The push handle of a robot vacuum draws out by 300 mm on two sliding legs, 8,000 a year; this is one leg. From its lower end, a guide piston with a 22.1 mm bore is pinned at 22 mm and the handle's knuckle, an 18.7 mm stem with a 1.5 mm root fillet, at 392 mm, where the knuckle's shoulder stands at 404; both pins are 3 m6 dowels across the robot, and a 5 mm lock pin enters from the outer side at 376 mm with the handle in and at 76 mm with it out. It slides through a 22.4 mm sleeve, is pushed along with up to 150 N, and when out takes 50 N fore and aft at 496 mm beyond the sleeve.

Bending beyond the sleeve decides the section: 50 × 496 = 24,800 N mm. A 22 mm tube with a 1.5 mm wall has 464 mm³, so it sees 53 MPa, about a third of what 6063-T6 bears. It also fits sleeve and stem with little play.

All cross holes point sideways. The handle is pushed fore and aft, so they lie on the neutral axis and cost hardly any strength.

The dowel holes are reamed to 2.98 mm and grip the pins by themselves. The two lock holes are 6 mm, so a 5 mm pin drops in while the handle moves, and they go through the outer wall only. If one pin takes all 150 N, it presses the wall with 150/(5 × 1.5) = 20 MPa.

The upper mouth is countersunk to 20.4 mm to clear the stem's fillet. The tube is sawn to 404 mm, drilled in a jig and anodised, for a hard surface that slides without smearing.

CAD program (OpenSCAD, mm):

```openscad
// Inner tube. z runs up along it, with z = 0 at 36 above its lower end; +y is the outer side.

$fn = 96;

STROKE = 300;
INNER_D = 22;
TUBE_WALL = 1.5;
INNER_S = [-36, 368];
PISTON_PIN_S = -14;
KNUCKLE_PIN_S = 356;
LOCK_S = 340;
LOCK_STEPS = [0, STROKE];
LOCK_HOLE_D = 6;
LOCK_HOLES = [for (step = LOCK_STEPS) LOCK_S + 0.3 - step];  // the pin's tip rises 0.4 as it swings out
TUBE_MOUTH = 20.4;
DOWEL_HOLE = 2.98;  // a press fit for the 3 m6 dowels of piston and knuckle
eps = 0.01;

// Holes across the tube at the heights in spots, from y = 20 inward.
module holes(spots, d, depth) {
    for (s = spots)
        translate([0, 20, s])
            rotate([90, 0, 0])
                cylinder(d = d, h = depth);
}

module tube() {
    length = INNER_S[1] - INNER_S[0];
    translate([0, 0, INNER_S[0]])
        difference() {
            cylinder(d = INNER_D, h = length);
            translate([0, 0, -eps])
                cylinder(d = INNER_D - 2 * TUBE_WALL, h = length + 2 * eps);
        }
}

// A 45 degree chamfer inside the upper end.
module mouth(depth = 2) {
    translate([0, 0, INNER_S[1] - depth])
        cylinder(r1 = TUBE_MOUTH / 2 - depth, r2 = TUBE_MOUTH / 2 + eps, h = depth + eps);
}

difference() {
    tube();
    holes([PISTON_PIN_S, KNUCKLE_PIN_S], DOWEL_HOLE, 40);
    holes(LOCK_HOLES, LOCK_HOLE_D, 20);
    mouth();  // clears the fillet of the knuckle's stem
}
```
